Joint piece wanted between a swinging link and a sliding rod. It moves the displacer, the light body that shifts air inside a hot-air engine.

Datum is the pin axis. The link's eye is 4.1 mm across, 1.21 thick, reamed 2.03 mm, and swings 15.5° each way on a 2 x 6 mm dowel. The rod is 3.97 mm across and ends in an M2.5 thread that stands 5 mm out of its shoulder; the shoulder must sit 11 mm from the datum. At the end of the stroke a fixed guide face comes to 11.8 mm from the datum. The engine's frame is 9.5 mm from the rod's axis.

Load is about 1.5 N, reversing 1,000 times a minute. The technician must be able to hold this piece while unscrewing the displacer from the rod's other end. Room air, some oil; 3,000 per year.

With only 1.5 N to carry, the size comes from the pin and the thread. It is a brass C360 bar, 6 mm across and 14 long, turned, tapped and slotted. That diameter suits the 6 mm dowel and leaves 6.5 mm to the frame, enough to reach in and hold it.

The slot is 1.6 mm wide and 6 deep, with the pin 3 mm from the open end. The dowel slides through one cheek (2.03 mm) and is pressed into the other (1.99 mm), so the fork isn't bent together.

The other end is tapped M2.5, 5.7 mm deep, so the rod's shoulder seats before its thread bottoms. The drill point still leaves about 0.8 mm of metal before the slot. The end face lies 11 mm from the pin and clears the guide by 0.8 mm. Threadlocker holds the rod here, so the displacer's joint undoes first.

The model, in FreeCAD:

```python
"""Clevis. The fork's open end is at z = 0, the pin's axis (the brief's datum) at z = 3, and the rod screws in from the top."""

import FreeCAD as App
import Part
from FreeCAD import Vector
from math import radians, tan

PITCH = {1.6: 0.35, 2: 0.4, 2.5: 0.45, 3: 0.5, 4: 0.7}
EDGE = 0.3  # broken edge of turned pieces
RUN_FIT = 0.03
PRESS_FIT = 0.01
FORK_W, FORK_PIN, FORK_DEPTH, WRIST_D = 1.6, 3, 6, 2  # slot for the link's eye on an ISO 2338 dowel
BORE = 12
STEM_M = 2.5
CLEVIS_D, CLEVIS_L, CLEVIS_TAP = 6, 14, 5.7


def drilled(d, depth):
    """A blind hole down from z = 0 that ends in the drill's point."""
    profile = Part.makePolygon([
        Vector(0, 0, 0),
        Vector(0, 0, -depth - d / 2 / tan(radians(59))),
        Vector(d / 2, 0, -depth),
        Vector(d / 2, 0, 0),
        Vector(0, 0, 0),
    ])
    return Part.Face(profile).revolve(Vector(0, 0, 0), Vector(0, 0, 1), 360)


def tapped(m, depth):
    """A blind thread down from z = 0, drilled two pitches deeper."""
    core = drilled(m - PITCH[m], depth + 2 * PITCH[m])
    return Part.makeCylinder(m / 2, depth, Vector(0, 0, -depth)).fuse(core).removeSplitter()


def fork_cut():
    """The slot for the link's eye, open at z = 0. The wrist pin slides through the near cheek and is pressed only into the far one, which lies on the anvil."""
    pin = Vector(0, 0, FORK_PIN)
    slot = Part.makeBox(BORE, FORK_W, FORK_DEPTH, Vector(-BORE / 2, -FORK_W / 2, 0))
    near = Part.makeCylinder((WRIST_D + RUN_FIT) / 2, BORE / 2, pin, Vector(0, -1, 0))
    far = Part.makeCylinder((WRIST_D - PRESS_FIT) / 2, BORE / 2, pin, Vector(0, 1, 0))
    return slot.fuse(near).fuse(far)


fork, rod_hole = fork_cut(), tapped(STEM_M, CLEVIS_TAP)
clevis = Part.makeCylinder(CLEVIS_D / 2, CLEVIS_L)
top_edges = [e for e in clevis.Edges if e.BoundBox.ZMin > CLEVIS_L - EDGE]
clevis = clevis.makeChamfer(EDGE, top_edges)
clevis = clevis.cut(fork).cut(rod_hole.translated(Vector(0, 0, CLEVIS_L))).removeSplitter()

result = clevis
Part.show(result)
```
